Where three motor leads leave a drone's controller box, we need a seal. The box's end wall is 1 mm thick and has a slot, open at the top, 15 mm wide and 7.9 mm deep. The leads are 2.5 mm thick and lie side by side at 4 mm pitch, the middle one on the slot's centre line, 3.5 mm above its floor. Their inner ends go to screw terminals and can be undone. A foam gasket under the cover presses on the wall's top edge, and has to find a level surface across the slot. The cover's rim reaches 1.5 mm down outside the wall, within 0.2 mm of it, so the seal must not stand out there. Rain, dust and vibration; IP54. There is one box to each arm, which makes 1,200 a year.

The seal is a small silicone block that fills the slot: 15 mm wide and 7.9 mm high, so its top is level with the wall and the cover's gasket runs straight across it. At 2 mm it is thicker than the 1 mm wall, which gives the leads a longer grip. Its outer face is set flush with the wall's, and the other 1 mm stands inside the box, out of the way of the cover's rim.

Three 2.2 mm holes take the 2.5 mm leads and stay stretched round them. They are at the leads' pitch, with 1.8 mm of rubber between. The leads are pushed through before they go on their terminals, and the block then drops into the slot from above with a bead of silicone sealant.

Every face is straight through the thickness, so it is laser cut from sheet and needs no mould.

The model, in CadQuery:

```python
"""Phase gland, lying flat. The origin is on the middle lead's axis, at the wall's outer face; X points up the slot, Y across it and Z into the box.
TRAY_TOP, PHASE_Z and GLAND_LOW (the slot's floor) are heights over the axis of the arm's tube."""

import cadquery as cq

TRAY_TOP = 26.9
PHASE_Y, PHASE_Z = [-4, 0, 4], 22.5
GLAND_HALF, GLAND_LOW, GLAND_T = 7.5, 19, 2
PHASE_LEAD = 2.5


def gland(x0, x1, y0, y1, lead_holes, thickness=GLAND_T):
    """A soft wall that grips and seals the leads: its holes are an eighth smaller."""
    part = (
        cq.Workplane("XY")
        .moveTo((x0 + x1) / 2, (y0 + y1) / 2)
        .rect(x1 - x0, y1 - y0)
        .extrude(thickness)
    )
    for centre, d in lead_holes:
        part = part.cut(
            cq.Workplane("XY").moveTo(*centre).circle(round(0.88 * d, 1) / 2).extrude(thickness)
        )
    return part


def make_phase_gland():
    return gland(
        GLAND_LOW - PHASE_Z,
        TRAY_TOP - PHASE_Z,
        -GLAND_HALF,
        GLAND_HALF,
        [((0, y), PHASE_LEAD) for y in PHASE_Y],
    )


result = make_phase_gland()
```
